A pipette's volume setting is held by gripping its adjusting screw. I need the piece that does the gripping; 20,000 a year.

It stands on a floor at height 0, in a recess of 6.1 mm radius. The screw's smooth 8 mm steel shank turns and slides through it. At zero volume the screw's 8.8 mm head must land on its top, at height 3. From above, a hand-turned lock brings down an internal cone, 15° to the axis. Sixty degrees of turn lowers it 0.5 mm until it touches, with a radius of 4.75 at height 3; tightened, it squeezes with 110 N.

Locked, the screw must resist 60 N mm. Locking must not turn the screw. Unlocked, a slight drag should remain. The floor has a slot to the front, 2.06 mm wide and 1.7 deep, open from the screw's 8.4 mm hole outwards. Dry, indoors.

Friction gives the grip: 110 N × 0.2 × 4 mm radius = 88 N mm, against 60 asked. The friction value is a guess to test.

The piece is a ring 3 mm high with the lock's own 15° taper outside, from radius 5.50 at the foot to 4.70 at the top. At that angle the cone lets go again when the lock is turned back, as tan 15° = 0.27 is more than the friction. A 1.2 mm slit through one side lets the ring close on the shank.

A lug under the foot, 2 mm wide and 1.4 deep, sits in the floor's slot. It takes the lock's twist, so the screw feels only the squeeze. I put it opposite the slit, where the ring moves least.

The bore is 7.9 mm, 0.1 under the shank, to leave the light drag in every piece. A moulded bore of this size varies by about 0.05 either way, so each ring is 0.05 to 0.15 under; with a 7.98 mm bore, some would be up to 0.03 loose. The shank spreads the ring by 0.05 all round, which brings its top to the 4.75 radius where the lock's cone should meet it. Acetal springs back and slides dry, and the ring moulds without slides.

The model, in CadQuery:

```python
"""Brake collet."""

from math import radians, tan
import cadquery as cq

SCREW_D, PITCH, TURNS = 8, 0.75, 20  # M8 x 0.75
STROKE = PITCH * TURNS
NUT_Z = 41
SCREW_L = 45
HEAD_H = 1
SCREW_TOP = NUT_Z + SCREW_L
SOCKET_Z = 67
SPREAD = 0.05  # the shank opens the ring by this much all round, for a light drag
COLLET_R = 4.75 - SPREAD  # so that it meets the lock's cone at 4.75
COLLET_SLOPE = tan(radians(15))
LUG_W = 2
COLLET_H = SCREW_TOP - HEAD_H - STROKE - SOCKET_Z


def collet_r(height):
    return COLLET_R + (COLLET_H - height) * COLLET_SLOPE


bore = SCREW_D / 2 - SPREAD

# a slit cone, keyed so that locking can't drag the screw
collet = (
    cq.Workplane("XZ")
    .polyline([(bore, 0), (collet_r(0), 0), (COLLET_R, COLLET_H), (bore, COLLET_H)])
    .close()
    .revolve(360, (0, 0, 0), (0, 1, 0))
)
slit = cq.Workplane("XY").moveTo(COLLET_R, 0).rect(3, 1.2).extrude(COLLET_H)
lug = cq.Workplane("XY").moveTo((-5.4 - 4.2) / 2, 0).rect(5.4 - 4.2, LUG_W).extrude(-1.4)

result = collet.cut(slit).union(lug)
```
